On the round steel shell of a mixer's motor, 167 mm in diameter, sits a small identification tag that must stay legible through splashes and wiping. Two holes of 2.5 mm diameter and 4 mm depth are drilled in the shell 46 mm apart along the motor's axis, for grooved pins with 4.5 mm heads. The tag bears no load, it should have no corner that catches a sleeve or cloth when the mixer is carried, and the yearly need is 1,500.

With no load to carry, the tag is shaped by its two pins and by the wish for no corners. It is an oval 54 mm long and 31 mm wide, made of four arcs: 10 mm radius at the ends and 39 mm along the sides.

Brass C260 doesn't rust in splashes and rolls easily when cold. At 0.76 mm it is thin enough to follow the shell and stiff enough not to crease. The blank is laser cut, rolled across its width to an inside radius of 83.5 mm so that it lies on the motor, and tumbled to smooth its edges.

The pin holes are 3 mm in diameter and 46 mm apart on the long axis. Because that axis runs along the motor, rolling doesn't change their spacing. Each keeps 2.5 mm of metal to the tag's end, and the 4.5 mm pin heads cover the play.

A blank tag would identify nothing, and printed ink could wear off with wiping. So the tag reads MIXER and a five-figure number, engraved 0.1 mm deep by the laser that cuts the blank, which leaves 0.66 mm of brass beneath. Each tag has its own number, and the program shows the first, 00001. The characters are about 3.6 mm high, and their single line runs along the motor's axis and stays more than 3 mm clear of the pin heads.

The part in FreeCAD (millimetres):

```python
"""Tag."""

from math import tan
import FreeCAD as App
import Part
from FreeCAD import Vector

MOTOR_R = 83.5
PLATE_T = 0.76
RIVET_CLEAR = 3
TAG_L = 54
TAG_W = 31
TAG_END = 10
TAG_RIVET = 23
TAG_TEXT = "MIXER 00001"  # each tag has its own number
TEXT_SIZE = 5
TEXT_DEPTH = 0.1

# DejaVu Sans, in font units: the advance and the contours of each character.
# (x, y) is a line to that point, (cx, cy, x, y) a curve with one control point.
FONT_EM = 2048
FONT_MIDDLE = 709  # middle of the text line, above the baseline
GLYPHS = {
    " ": (651, []),
    "0": (1303, [
        [(902, 1520, 1034.5, 1321.5), (1167, 1123, 1167, 745),
         (1167, 368, 1034.5, 169.5), (902, -29, 651, -29),
         (400, -29, 267.5, 169.5), (135, 368, 135, 745),
         (135, 1123, 267.5, 1321.5), (400, 1520, 651, 1520)],
        [(495, 1360, 416.5, 1206.5), (338, 1053, 338, 745),
         (338, 438, 416.5, 284.5), (495, 131, 651, 131),
         (808, 131, 886.5, 284.5), (965, 438, 965, 745),
         (965, 1053, 886.5, 1206.5), (808, 1360, 651, 1360)],
    ]),
    "1": (1303, [
        [(254, 170), (584, 170), (584, 1309), (225, 1237), (225, 1421),
         (582, 1493), (784, 1493), (784, 170), (1114, 170), (1114, 0),
         (254, 0)],
    ]),
    "E": (1294, [
        [(201, 1493), (1145, 1493), (1145, 1323), (403, 1323), (403, 881),
         (1114, 881), (1114, 711), (403, 711), (403, 170), (1163, 170),
         (1163, 0), (201, 0)],
    ]),
    "I": (604, [
        [(201, 1493), (403, 1493), (403, 0), (201, 0)],
    ]),
    "M": (1767, [
        [(201, 1493), (502, 1493), (883, 477), (1266, 1493), (1567, 1493),
         (1567, 0), (1370, 0), (1370, 1311), (985, 287), (782, 287),
         (397, 1311), (397, 0), (201, 0)],
    ]),
    "R": (1423, [
        [(974, 678, 1035.5, 606), (1097, 534, 1159, 408), (1364, 0),
         (1147, 0), (956, 383), (882, 533, 812.5, 582), (743, 631, 623, 631),
         (403, 631), (403, 0), (201, 0), (201, 1493), (657, 1493),
         (913, 1493, 1039, 1386), (1165, 1279, 1165, 1063),
         (1165, 922, 1099.5, 829), (1034, 736, 909, 700)],
        [(403, 1327), (403, 797), (657, 797), (803, 797, 877.5, 864.5),
         (952, 932, 952, 1063), (952, 1194, 877.5, 1260.5),
         (803, 1327, 657, 1327)],
    ]),
    "X": (1403, [
        [(129, 1493), (346, 1493), (717, 938), (1090, 1493), (1307, 1493),
         (827, 776), (1339, 0), (1122, 0), (702, 635), (279, 0), (61, 0),
         (594, 797)],
    ]),
}


def tag_blank():
    """An oval of four arcs."""
    reach, rise = TAG_L / 2 - TAG_END, TAG_W / 2 - TAG_END
    side = TAG_END + (reach ** 2 + rise ** 2) / (2 * rise)
    # where the side arcs run into the end arcs
    x = TAG_END * (side - TAG_W / 2) / (side - TAG_END)
    y = reach + TAG_END * reach / (side - TAG_END)
    corners = [Vector(x, -y), Vector(x, y), Vector(-x, y), Vector(-x, -y)]
    tops = [
        Vector(TAG_W / 2, 0),
        Vector(0, TAG_L / 2),
        Vector(-TAG_W / 2, 0),
        Vector(0, -TAG_L / 2),
    ]
    outline = [
        Part.Arc(corners[i], tops[i], corners[(i + 1) % 4]).toShape()
        for i in range(4)
    ]
    rivets = [
        [Part.makeCircle(RIVET_CLEAR / 2, Vector(0, s * TAG_RIVET, 0))]
        for s in (-1, 1)
    ]
    return outline, rivets


outline, rivets = tag_blank()
r = MOTOR_R
thickness = PLATE_T


def drum(radius):
    """A drum with its seam at the back, clear of the tag."""
    cylinder = Part.makeCylinder(radius, 400, Vector(0, 0, -200))
    return cylinder.rotated(Vector(0, 0, 0), Vector(0, 0, 1), 180)


def chords(edges, x):
    """The flat edges bent round the drum, seen from its axis on the plane at x."""
    splines = []
    for edge in edges:
        curve = Part.BSplineCurve()
        curve.interpolate(
            [
                Vector(x, x * tan(p.x / (r + thickness / 2)), p.y)
                for p in edge.discretize(13)
            ]
        )
        splines.append(curve.toShape())
    return Part.Wire(splines)


def radial(edges):
    """A block through the plate, with its sides square to the drum."""
    return Part.makeLoft([chords(edges, r - 3), chords(edges, r + 3)], True, True)


def text_wires(text):
    """The contours of the text, centred and reading along Z."""
    scale = TEXT_SIZE / FONT_EM
    pen = -sum(GLYPHS[c][0] for c in text) / 2
    wires = []
    for c in text:
        advance, contours = GLYPHS[c]
        for contour in contours:
            points = [
                [
                    Vector(r, (FONT_MIDDLE - step[i + 1]) * scale, (pen + step[i]) * scale)
                    for i in range(0, len(step), 2)
                ]
                for step in contour
            ]
            start = points[-1][-1]
            edges = []
            for step in points:
                if len(step) == 2:
                    curve = Part.BezierCurve()
                    curve.setPoles([start] + step)
                    edges.append(curve.toShape())
                else:
                    edges.append(Part.makeLine(start, step[0]))
                start = step[-1]
            wires.append(Part.Wire(edges))
        pen += advance
    return wires


# the text is engraved to an even depth in the outer face
floor = drum(r + thickness - TEXT_DEPTH)
letters = (
    Part.makeFace(text_wires(TAG_TEXT), "Part::FaceMakerBullseye")
    .extrude(Vector(2 * thickness, 0, 0))
    .cut(floor)
)

blank = radial(outline).cut([radial(rivet) for rivet in rivets])
tag = blank.common(drum(r + thickness)).cut(drum(r))
result = tag.cut(letters)
Part.show(result)
```
